Booms, pod and nacelles hang from a light aircraft's wing on M4 bolts, and each bolt needs a fitting that passes its pull into the rib beside it. Take the bolt's axis at the wing's underside as datum. The rib's face is 9.5 mm to the left and is solid for at least 4 mm either side of the bolt line. The underside slopes 2° to the bolt, falling aft. The bolt goes in from above, with a 7 mm head, through a wing 94 to 106 mm deep. At some places the lowest 12 mm drops into a shoe 12.2 mm wide. Worst pull is 145 N. Make 28 a year.

The pull acts 9.5 mm from the rib, so the fitting must resist tipping as well as sliding. I make it tall: 86 mm, with a flange along the rib's face. Over an 8 mm strip of glue, 145 N gives about 0.2 MPa in shear, and the tipping moment of 1.4 N m adds about 0.14 MPa of peel.

The bolt head sits on a solid foot, 6 mm thick and 12 mm wide, so it enters the shoe with 0.2 mm to spare. Pressure under the head comes from tightening as well as from the pull. At 0.3 N m, the most I allow, the bolt carries about 0.3 / (0.2 × 0.004) = 375 N; with the whole pull on top that makes 520 / 22.6 = 23 MPa, which nylon stands. Above the foot an 8 mm well with a 0.8 mm wall guides bolt and driver. Its mouth lies 8 to 20 mm below the wing's top, so the bolt goes in stuck to its key with a dab of wax; a loose one could slip past the well and be lost in the wing. A 1.2 mm web joins well and flange.

A deep narrow well, thin walls and a sole cut at 2° suit sintered nylon, which needs no tool.

The model, in CadQuery:

```python
"""Left post."""

import cadquery as cq

WALL = 0.8
M4_CLEAR = 4.5
WING_TILT = 2
MAIN_STRUT = 8
POST_OFFSET = 9.5
POST_FOOT, POST_W, POST_H, WELL_D = 6, 12, 86, 8

side = 1

below = (
    cq.Workplane("XY")
    .rect(4 * POST_W, 4 * POST_W)
    .extrude(-POST_FOOT)
    .rotate((0, 0, 0), (1, 0, 0), -WING_TILT)
)

post = (
    cq.Workplane("XY", origin=(0, 0, -1))
    .circle(WELL_D / 2 + WALL)
    .extrude(POST_H + 1)
    .moveTo(side * POST_OFFSET / 2, 0)
    .rect(POST_OFFSET, 1.2)
    .extrude(POST_H + 1)
    .moveTo(side * (POST_OFFSET - WALL / 2), 0)
    .rect(WALL, MAIN_STRUT + 2)
    .extrude(POST_H + 1)
    .moveTo(side * (POST_OFFSET - POST_W / 2) / 2, 0)
    .rect(POST_OFFSET + POST_W / 2, POST_W)
    .extrude(POST_FOOT + 1)
    .cut(below)
    .faces(">Z")
    .workplane(origin=(0, 0, POST_H))
    .cboreHole(M4_CLEAR, WELL_D, POST_H - POST_FOOT)
)

result = post
```
